- Sits on a robot's wrist pinion shaft, between the inner rings of two angular contact bearings (15 × 35 × 11), and passes the clamping force of an M8 × 1 nut from one ring to the other
- Shaft: 15.01 mm
- Gap between the rings: 43 mm. A separate ring, 29 mm inside and 34.9 mm outside, fills the same gap between the outer rings, which a threaded ring clamps
- The bearings have their preload built in; it is right only when both gaps are equal
- Inner rings: 21.4 mm across at their faces
- Turns with the shaft at up to 4,000 rpm, in oil
- Two to an arm, 3,000 a year

Length is the one dimension that matters here. The sleeve is 43 mm long, turned from C45 tube, and its ends are ground together with the outer spacer, parallel within 0.005 mm. Both must be equal once they are clamped, and clamping shortens them: 10 kN takes 0.015 mm off the sleeve, with its section of 135 mm², and 0.007 mm off the spacer, with 296 mm². So the spacer gets a last pass of 0.008 mm, and the nut and the threaded ring each get a torque set for 10 kN. At these torques the bearings have their built-in preload; a tighter nut would shorten the sleeve further and raise it.

The bore is 15.1 mm, 0.09 over the shaft, so it slides on. Its parallel ends keep the rings square. The outside is 20 mm: it stays within the inner rings' faces and 4.5 mm clear of the outer spacer, which stands still.

After the edge chamfers, each end face runs from 16.1 to 19 mm across, which is 80 mm². The M8 × 1 thread has 39 mm², so the sleeve sees half the thread's stress and needs no hardening.

The model, in build123d:

```python
"""Pinion sleeve."""

import math
from collections import namedtuple
from build123d import *

Facing = namedtuple("Facing", "name way at size stock hole", defaults=(4, 0))
Bore = namedtuple("Bore", "name way at steps cored", defaults=(0,))
Reamed = namedtuple("Reamed", "name way points d depth recess", defaults=(None,))
Tapped = namedtuple("Tapped", "name way points d depth recess drill", defaults=(None, None))
Pocket = namedtuple("Pocket", "name way at corners depth")
Turned = namedtuple("Turned", "outside inside holes", defaults=((), ()))
WAYS = {"+X": (1, 0, 0), "-X": (-1, 0, 0), "+Y": (0, 1, 0), "-Y": (0, -1, 0), "+Z": (0, 0, 1), "-Z": (0, 0, -1)}
SPLAY = 9
LEANS = {"-Y up": -SPLAY, "-Y down": SPLAY, "+Y up": SPLAY, "+Y down": -SPLAY, "+Z back": -SPLAY, "-Z back": SPLAY}
WAYS |= {name: tuple(Vector(WAYS[name[:2]]).rotate(Axis.X, angle)) for name, angle in LEANS.items()}


def face(way, at=(0, 0, 0), turn=0):
    """The plane at a point that looks one way; turn is counted about the positive axis."""
    across = Vector(0, 1, 0) if way[1] == "X" else Vector(1, 0, 0)
    return Plane(at, across.rotate(Axis((0, 0, 0), WAYS["+" + way[1]]), turn), WAYS[way])


def oblong(u0, u1, v0, v1, radius=0):
    return [(u0, v0, radius), (u1, v0, radius), (u1, v1, radius), (u0, v1, radius)]


def tan(degrees):
    return math.tan(math.radians(degrees))


FINE_PITCH = {14: 1.5, 36: 1.25}
PITCH = {3: 0.5, 4: 0.7, 5: 0.8, 6: 1, 8: 1.25, 10: 1.5, 12: 1.75, **FINE_PITCH}
BALL_BEARINGS = {"6801": (12, 21, 5), "6816": (80, 100, 10), "7202": (15, 35, 11)}  # the last bears the wrist hypoids' thrust
LEAD_IN = 0.5
DRILL_POINT = 140
SHIM = 1


def sleeve(bore, outside, length):
    return Turned([(outside, length)], [(bore, length)])


POCKET_Y = -695
PINION_SEAT_Y = -769
KEEPER_HIGH = 8
PINION_BEARING = BALL_BEARINGS["7202"]
PINION_GAP = POCKET_Y - PINION_SEAT_Y - KEEPER_HIGH - 2 * PINION_BEARING[2] - SHIM
PINION_SLEEVE = sleeve(PINION_BEARING[0] + 0.1, 20, PINION_GAP)


def outline(corners):
    """A face inside corners (u, v) or (u, v, radius)."""
    points, arcs = [Vector(c[0], c[1]) for c in corners], []
    for k, corner in enumerate(corners):
        here, radius = points[k], corner[2] if len(corner) > 2 else 0
        back, on = (points[k - 1] - here).normalized(), (points[(k + 1) % len(points)] - here).normalized()
        half = math.radians(back.get_angle(on)) / 2
        reach, middle = radius / math.tan(half), radius / math.sin(half) - radius
        arcs.append((here + back * reach, here + (back + on).normalized() * middle, here + on * reach) if radius else (here,))
    edges = []
    for arc, following in zip(arcs, arcs[1:] + arcs[:1]):
        if len(arc) > 1:
            edges.append(Edge.make_three_point_arc(*arc))
        if (following[0] - arc[-1]).length > 1e-5:
            edges.append(Edge.make_line(arc[-1], following[0]))
    return Face(Wire(edges))


def prism(plane, corners, low, high):
    with BuildPart() as part:
        extrude(plane.offset(low) * outline(corners), high - low, dir=plane.z_dir)
    return part.part


def revolved(profile, way="+Z", at=(0, 0, 0)):
    """Corners (r, z) or (r, z, radius), turned about an axis."""
    with BuildPart() as part:
        revolve(Plane.XZ * outline(profile), Axis.Z)
    return face(way, at).location * part.part


def ring(inner, outer, low, high, way="+Z", at=(0, 0, 0)):
    return revolved(oblong(inner / 2, outer / 2, low, high), way, at)


def contour(steps, side):
    """The points (r, z) along turned steps, with a lead-in on each outer corner; side is 1 outside and -1 in a bore."""
    points, start = [], 0
    for k, (d, end) in enumerate(steps):
        drops = [side * (d - steps[j][0]) / 2 if 0 <= j < len(steps) else math.inf for j in (k - 1, k + 1)]
        first, last = (max(0, min(LEAD_IN, drop / 4, (end - start) / 4)) for drop in drops)
        points += [(d / 2 - side * first, start), (d / 2, start + first), (d / 2, end - last), (d / 2 - side * last, end)]
        start = end
    return list(dict.fromkeys(points))


def drill_depth(cut):
    """How deep the drill's full diameter goes."""
    if isinstance(cut, Tapped):
        return cut.drill or cut.depth + 2 * PITCH[cut.d]
    return cut.depth + isinstance(cut, Reamed)


def drill_size(cut):
    if isinstance(cut, Tapped):
        return round(cut.d - PITCH[cut.d] + 0.01, 1)
    return cut.d - 0.2 * isinstance(cut, Reamed)


FACE_MILL = 50


def cutters(cut):
    """The solids that a machined feature takes away."""
    if isinstance(cut, Facing):
        if isinstance(cut.size, tuple):
            u, v = (side / 2 for side in cut.size)
            return [prism(face(cut.way, cut.at), oblong(-u, u, -v, v, FACE_MILL / 2), 0, cut.stock + 1)]
        return [ring(0, cut.size, 0, cut.stock + 1, cut.way, cut.at)]
    if isinstance(cut, Pocket):
        return [prism(face(cut.way, cut.at), cut.corners, -cut.depth, 0)]
    if isinstance(cut, Bore):
        profile, top = [], 0
        for d, depth, *fit in cut.steps:
            profile += [(d / 2 + LEAD_IN, -top), (d / 2, -top - LEAD_IN)] if fit else [(d / 2, -top)]
            profile.append((d / 2, -depth))
            top = depth
        return [revolved([(0, 0), *profile, (0, -top)], cut.way, cut.at)]
    r, depth = drill_size(cut) / 2, drill_depth(cut)
    profile = [(0, cut.recess[1]), (cut.recess[0] / 2, cut.recess[1]), (cut.recess[0] / 2, 0)] if cut.recess else [(0, 0)]
    profile += [(cut.d / 2, 0), (cut.d / 2, -cut.depth), (r, -cut.depth), (r, -depth), (0, -depth - r / tan(DRILL_POINT / 2))]
    hole = revolved(list(dict.fromkeys(profile)))
    return [face(cut.way, p).location * hole for p in cut.points]


def machined(blank, cuts, rooms=()):
    """A blank less its cored rooms and its machined features, one after the other."""
    with BuildPart() as part:
        add(blank)
        for room in rooms:
            add(room, mode=Mode.SUBTRACT)
        for cut in cuts:
            add(cutters(cut), mode=Mode.SUBTRACT)
    return part.part


spec = PINION_SLEEVE

inside = contour(spec.inside, -1) if spec.inside else [(0, 0), (0, spec.outside[-1][1])]

result = machined(revolved([*contour(spec.outside, 1), *reversed(inside)]), spec.holes)
```
